At the outlet of a vibrating hopper a gate sets how deep a stream of loose parts, about 1 mm thick, leaves along the chute: anything from 2 to 8 mm must be possible. It slides on the flat front of the hopper, between chute walls 60 mm apart; four M4 threads in that front, ±19.5 mm from the middle and 64 and 92 mm above the chute's floor, hold it, and the hopper's rim is at 138 mm. The operator sets it by hand at a batch change, the parts must stay free of rust and paint, and 200 are made a year.

The setting must hold under constant shaking, so the gate is clamped by screws in slots and has no hinge or spring. It is 2 mm stainless 304, laser-cut, tumbled and bent once, and 59.2 mm wide (`GATE_W`), which leaves 0.4 mm to each chute wall. The gap can grow while the gate is being set. Its lower edge hangs 58 mm below the lower screws, and the two rows of screws are only 28 mm apart, so their play of 0.25 mm each way would let the edge swing 0.25 + 0.5 × 58/28 = 1.3 mm sideways if no wall stopped it. It can be clamped touching one wall, but that leaves only 0.8 mm at the other, less than the parts are thick. A gate 58 mm wide would leave 1 mm to each wall, and 2 mm when it touches the other, so a part on edge could slip past it or wedge there.

Four upright slots, 4.5 mm wide, let it travel 8 mm. They are placed so that the lower edge stands 1 mm above the chute's floor at one end and 9 mm at the other, a little beyond the range asked for at both. Below 2 mm the lower corners come between the chute's bends, which have an inside radius of 2 mm: at 1 mm they clear them by only 0.1 mm, with the gate in the middle. From 2 mm up they are free of them. With slots at four corners it can't tilt once the screws are tight.

The top is bent forward into a lip 14 mm deep, 124 mm above the floor when the gap is 6 mm. It gives the fingers a hold while the screws are loose.

The part in build123d (millimetres):

```python
"""Gate. Sets the depth of the stream of parts; four screws clamp it in its slots.

Drawn lying: y is the height above the bench, with the chute's floor at y = 162, and z points forward, away from the hopper.
"""

import math
from collections import namedtuple
from build123d import *

BASE_Z = 38
VIBRATOR_SIZE = (100, 130, 120)
HOPPER_T = 2
CHUTE_Z = BASE_Z + VIBRATOR_SIZE[2] + HOPPER_T
GATE_W, GATE_TOP, GATE_LIP, GATE_SLOT = 59.2, 286, 14, (4.5, 8)     # the chute is 60 wide inside: even against one wall it leaves less than a part's thickness
GATE_GAP, GATE_LEAST = 6, 1                         # over the chute's floor: as set, and at the slots' end; 9 at the other
GATE_LOW = CHUTE_Z + HOPPER_T + GATE_GAP
GATE_SCREWS = [(x, z) for x in (-19.5, 19.5) for z in (226, 254)]
Y = Vector(0, 1, 0)
Z = Vector(0, 0, 1)
ADD, CUT = Mode.ADD, Mode.SUBTRACT


def polar(r, angle):
    return r * math.cos(math.radians(angle)), r * math.sin(math.radians(angle))


def block(x0, x1, y0, y1, z0, z1, mode=ADD):
    with Locations(((x0 + x1) / 2, (y0 + y1) / 2, (z0 + z1) / 2)):
        Box(abs(x1 - x0), abs(y1 - y0), abs(z1 - z0), mode=mode)


def slots(length, w, z0, z1, at, angle=0):
    with BuildSketch(Plane.XY.offset(z0)) as outline:
        with Locations(*at):
            SlotCenterToCenter(length, w, rotation=angle)
    extrude(outline.sketch, z1 - z0, mode=CUT)


Flange = namedtuple("Flange", "root out width leg angle holes", defaults=(90, ()))


def leg_of(f):
    return f.leg if isinstance(f.leg, list) else [(-f.width / 2, 0), (f.width / 2, 0), (f.width / 2, f.leg), (-f.width / 2, f.leg)]


def fold(flanges, t):
    for f in flanges:
        across = f.out.cross(Z)
        root = Plane((*f.root, 0), x_dir=across, z_dir=Z)
        line = Axis((*f.root, 2 * t), across)
        with BuildSketch(Plane((*f.root, t / 2), x_dir=across, z_dir=f.out)) as section:
            Rectangle(f.width, t)
        revolve(section.sketch, line, f.angle)
        with BuildSketch(root) as leg:
            Polygon(*leg_of(f), align=None)
            for u, v, d in f.holes:
                with Locations((u, v)):
                    Circle(d / 2, mode=CUT)
        c, s = polar(1, f.angle)
        extrude(leg.sketch.rotate(line, f.angle), t, dir=Z * c - f.out * s)


GATE_FOLDS = [Flange((0, GATE_TOP - 2 * HOPPER_T), Y, GATE_W, GATE_LIP - 2 * HOPPER_T)]

with BuildPart() as gate:
    block(-GATE_W / 2, GATE_W / 2, GATE_LOW, GATE_TOP - 2 * HOPPER_T, 0, HOPPER_T)
    slots(GATE_SLOT[1], GATE_SLOT[0], 0, HOPPER_T, [(x, z + GATE_GAP - GATE_LEAST - GATE_SLOT[1] / 2) for x, z in GATE_SCREWS], 90)
    fold(GATE_FOLDS, HOPPER_T)

result = gate.part
```
